This is the front wall of a floor-standing tester's cabinet, with a sloped console at the top and a computer in the middle.

Heights are from the room's floor; y is to the rear from the lower front face.

- Side walls 647 mm apart fix the profile (y, height): (0, 100), (0, 510), (-90, 592), (-90, 615), (-62, 765). The part's side edges are welded to them.
- The work surface lies on top at 765.
- Rails and sills behind the wall line a computer bay 516 mm wide, from 315 to 497 high.
- A control plate of 370 x 114 mm lies on the upper slope, centred at height 684. It has four M4 screws at 350 x 96 mm. Its switches and boards reach 50 mm behind it, within 300 x 94 mm.
- Cooling air, 135 m³/h, leaves below the bay through at least 120 cm². Openings are 5 mm wide at most.
- 150 a year.

One sheet of 1.5 mm DC01 follows the whole profile with four bends, so the visible face has no seam. It is laser cut flat, with every opening in it, then bent, welded to the side walls and powder coated.

At the top it turns inward by 22 mm. This flange gives the work surface a landing and stiffens the edge above the console.

The bay is cut to 516 x 182 mm, flush with the rails and sills. The console opening is 320 x 98 mm: it passes the switches, and the control plate covers it on all sides. The four plate screws go into pressed-in nuts, since 1.5 mm of sheet holds only two turns of an M4 thread.

The air leaves through nine columns of fifteen slots, 30 x 4 mm. Together they open 157 cm², so 135 m³/h passes at 2.4 m/s. The columns stand 22 mm apart, which leaves solid strips from top to bottom.

CAD program (FreeCAD, mm):

```python
"""Cabinet front."""

import math

import FreeCAD as App
import Part
from FreeCAD import Vector

X = Vector(1, 0, 0)
T = 1.5
T2 = 2
CLINCH_HOLE = {3: 4.2, 4: 5.4, 5: 6.4, 6: 8.7}
HALF = 325
INNER = HALF - T
BASE_Z, CABINET_TOP = 100, 765
CHIN_Z, NOSE_Y, NOSE_Z, BROW_Y = 510, -90, (592, 615), -62
BROW_FLANGE = 22
BAY_HALF = 258
BAY_Z = (315, 497)
VENT, VENT_PITCH, VENT_COUNT, VENT_Z = (30, 4), (52, 8), (9, 15), 204
PANEL_Z = 684
PANEL_SCREWS = (350, 96)
PANEL_OPENING = (320, 98)


def grid(dx, dy, nx=2, ny=2):
    return [Vector((i - (nx - 1) / 2) * dx, (j - (ny - 1) / 2) * dy, 0) for i in range(nx) for j in range(ny)]


def rounded(points, radii):
    """A polygon face with a radius at each corner, or 0 for a sharp one."""
    corners = []
    for k, (p, r) in enumerate(zip(points, radii)):
        if not r:
            corners.append((p,))
            continue
        a = (points[k - 1] - p).normalize()
        b = (points[(k + 1) % len(points)] - p).normalize()
        half = a.getAngle(b) / 2
        reach = r / math.tan(half)
        middle = p + (a + b).normalize() * (r / math.sin(half) - r)
        corners.append((p + a * reach, middle, p + b * reach))
    edges = []
    for k, corner in enumerate(corners):
        edges.append(Part.LineSegment(corners[k - 1][-1], corner[0]).toShape())
        if len(corner) == 3:
            edges.append(Part.Arc(*corner).toShape())
    return Part.Face(Part.Wire(edges))


def folded(points, t=T):
    """The section of a bent sheet. One face follows the points, and the metal lies to their left."""
    line = [Vector(0, y, z) for y, z in points]
    ways = [(b - a).normalize() for a, b in zip(line, line[1:])]
    left = [X.cross(way) for way in ways]
    other = [p + (a + b) * (t / (1 + a.dot(b))) for p, a, b in zip(line, left[:1] + left, left + left[-1:])]
    bends = [(2 * t, t) if a.cross(b).x > 0 else (t, 2 * t) for a, b in zip(ways, ways[1:])]
    line_radii = [0] + [bend[0] for bend in bends] + [0]
    other_radii = [0] + [bend[1] for bend in bends] + [0]
    return rounded(line + other[::-1], line_radii + other_radii[::-1])


SLOPE = Vector(0, BROW_Y - NOSE_Y, CABINET_TOP - NOSE_Z[1]).normalize()
CONSOLE = App.Placement(
    Vector(0, NOSE_Y, NOSE_Z[1]) + SLOPE * ((PANEL_Z - NOSE_Z[1]) / SLOPE.z),
    App.Rotation(X, SLOPE, X.cross(SLOPE), "XYZ"),
)
PANEL_FIX = grid(*PANEL_SCREWS)
FRONT_LINE = [(BROW_Y, CABINET_TOP), (NOSE_Y, NOSE_Z[1]), (NOSE_Y, NOSE_Z[0]), (0, CHIN_Z), (0, BASE_Z)]

section = folded([(BROW_Y + BROW_FLANGE, CABINET_TOP), *FRONT_LINE])
front = section.translated(X * -INNER).extrude(X * (2 * INNER))

bay = Part.makeBox(2 * BAY_HALF, T, BAY_Z[1] - BAY_Z[0], Vector(-BAY_HALF, 0, BAY_Z[0]))

r = VENT[1] / 2
x = VENT[0] / 2 - r
slot = Part.Wire([
    Part.LineSegment(Vector(-x, 0, -r), Vector(x, 0, -r)).toShape(),
    Part.Arc(Vector(x, 0, -r), Vector(x + r, 0, 0), Vector(x, 0, r)).toShape(),
    Part.LineSegment(Vector(x, 0, r), Vector(-x, 0, r)).toShape(),
    Part.Arc(Vector(-x, 0, r), Vector(-x - r, 0, 0), Vector(-x, 0, -r)).toShape(),
])
vent = Part.Face(slot).extrude(Vector(0, T, 0))
vents = [vent.translated(Vector(p.x, 0, VENT_Z + p.y)) for p in grid(*VENT_PITCH, *VENT_COUNT)]

w, h = PANEL_OPENING[0] / 2, PANEL_OPENING[1] / 2
opening = rounded([Vector(-w, -h, -T2), Vector(w, -h, -T2), Vector(w, h, -T2), Vector(-w, h, -T2)], [4] * 4)
panel = [opening.extrude(Vector(0, 0, 2 * T2))]
panel += [Part.makeCylinder(CLINCH_HOLE[4] / 2, 2 * T2, p - Vector(0, 0, T2)) for p in PANEL_FIX]
panel = [tool.transformed(CONSOLE.toMatrix()) for tool in panel]

result = front.cut([bay] + vents + panel)
Part.show(result)
```
